Doses as small as 8 µl must leave a pipetting needle cleanly instead of hanging from it as a drop. For that the liquid should come out at 2.5 m/s or more when the syringe delivers 0.67 ml/s. This part forms the outlet. It is soldered into the lower end of a stainless needle with a 1.1 mm bore and a 1.5 mm outside, and its opening must lie 10 mm below that end. It dips into serum and buffer, which must not be carried to the next sample, and it may be pushed up with 20 N if it lands on a hard floor. The yearly need is 150.

Speed sets the bore. At 0.5 mm the area is 0.196 mm², so 0.67 ml/s leaves at 3.4 m/s. A 0.6 mm bore would give only 2.4 m/s. The narrow length costs little: friction and outlet speed together take about 0.12 bar.

The outside is 1.0 mm, which slides into the needle with 0.05 mm all round for solder. That leaves a 0.25 mm wall.

The length is 14 mm: 10 mm to the opening and 4 mm inside the needle. The joint has 12.6 mm² of solder, so 20 N shears it with only 1.6 MPa.

It is cut from drawn 316 capillary tube, the same steel as its neighbour, with plain square ends. A PTFE coating outside the solder seat keeps serum from clinging.

The model, in build123d:

```python
"""Probe tip. Its bore of 0.5 throws small doses off at 3 m/s.
Hangs from z = 0, its upper end inside the needle; the needle's lower end is at z = -4, the opening at z = -14."""

from build123d import *

TIP_D = 1
TIP_WALL = 0.25
TIP_OUT = 10
TIP_IN = 4
UP = (0, 0, 1)
RIGHT = (1, 0, 0)
LOW = (Align.CENTER, Align.CENTER, Align.MIN)
CUT = Mode.SUBTRACT


def place(at, z, x=None):
    return Plane(origin=at, z_dir=z, x_dir=x or (UP if z[0] else RIGHT)).location


def rods(spots, way, d, length, mode=Mode.ADD):
    with Locations(*[place(spot, way) for spot in spots]):
        Cylinder(d / 2, length, align=LOW, mode=mode)


def barrel(d, z, mode=Mode.ADD):
    rods([(0, 0, z[0])], UP, d, z[1] - z[0], mode)


d = TIP_D
length = TIP_OUT + TIP_IN
wall = TIP_WALL

with BuildPart() as tube:
    barrel(d, (-length, 0))
    barrel(d - 2 * wall, (-length, 0), CUT)

result = tube.part
```
